An underwater vehicle hangs from a U-bolt, and this piece carries that pull over the electronics tube to the two decks. Take the deck tops, the vehicle's centreline and the U-bolt's station, 3 mm aft of mid-length, as datum. The tube is 114 mm across with its axis 12 mm up, so its top is at 69 mm. The U-bolt has 8 mm legs at ±16 mm across, with 6.8 mm nuts above and below the piece. The decks have M4 holes at ±85 mm across and ±11 mm fore and aft. The float above leaves a room 146 mm across, 48 mm along and 83 mm high, and at deck level 194 x 46 x 8 mm. From the top of that room a slot, 49 mm across and 17 mm along, runs up through the float for the U-bolt and its upper nuts. The eye takes 440 N upwards, or 200 N astern at 125 mm height. Eighty a year, for use in seawater.

A hat-shaped strip does this in one piece: feet on the decks, walls beside the tube and a flat top for the U-bolt. It is laser-cut from 5052, which bends well and stands seawater once anodised.

The top's underside is at 78 mm, 9 mm over the tube, so the lower nuts fit. The outside reaches 82 mm, 1 mm under the float. Taking the top as simply supported on its walls, 220 N at each leg acts 50 mm in from the wall, which gives 11 N m. Through the 9 mm holes, 31 mm of width is left at 4 mm thick: about 133 MPa against a yield near 160. At 3 mm it would be 236 MPa and would bend.

The strip is 40 mm wide, so for the pull astern each foot has a toe 31 mm from its far screw. That keeps the screw's tension near 400 N.

The model, in CadQuery:

```python
"""Eye bridge. It stands on the decks, over the main housing."""

import cadquery as cq

CLEAR = {2: 2.4, 2.5: 2.9, 3: 3.4, 4: 4.5, 5: 5.5, 6: 6.6, 8: 9}
PLATE = 12
DECK_Z = 178
DECK_TOP = DECK_Z + PLATE
EYE_ROD = 8
EYE_SPAN = 32
BRIDGE_W, BRIDGE_T, BRIDGE_HALF, BRIDGE_FOOT, BRIDGE_TOP, BRIDGE_SCREW = 40, 4, 64, 94, 272, (85, 11)


def both_sides(half):
    """An outline that is symmetric about x = 0, from its right half."""
    return half + [(-x, y) for x, y in reversed(half)]


def hat_strip(t, wall, foot, high, width):
    """A strip of thickness t whose feet stand on z = 0; wall and foot are measured from its middle."""
    half = [(wall + t, high), (wall + t, t), (foot, t), (foot, 0), (wall, 0), (wall, high - t)]

    def at_bend(edge):
        return abs(edge.Center().x) < foot - t / 2

    def inside(edge):
        return t / 2 < edge.Center().z < high - t / 2

    return (
        cq.Workplane("XZ")
        .polyline(both_sides(half))
        .close()
        .extrude(width / 2, both=True)
        # inside of the bends
        .edges("|Y")
        .filter(lambda e: at_bend(e) and inside(e))
        .fillet(t)
        # outside of the bends
        .edges("|Y")
        .filter(lambda e: at_bend(e) and not inside(e))
        .fillet(2 * t)
    )


t, high = BRIDGE_T, BRIDGE_TOP - DECK_TOP
bridge = (
    hat_strip(t, BRIDGE_HALF, BRIDGE_FOOT, high, BRIDGE_W)
    .copyWorkplane(cq.Workplane("XY", origin=(0, 0, high)))
    .pushPoints([(-EYE_SPAN / 2, 0), (EYE_SPAN / 2, 0)])
    .hole(CLEAR[EYE_ROD])
    .copyWorkplane(cq.Workplane("XY", origin=(0, 0, t)))
    .rarray(2 * BRIDGE_SCREW[0], 2 * BRIDGE_SCREW[1], 2, 2)
    .hole(CLEAR[4])
)

result = bridge
```
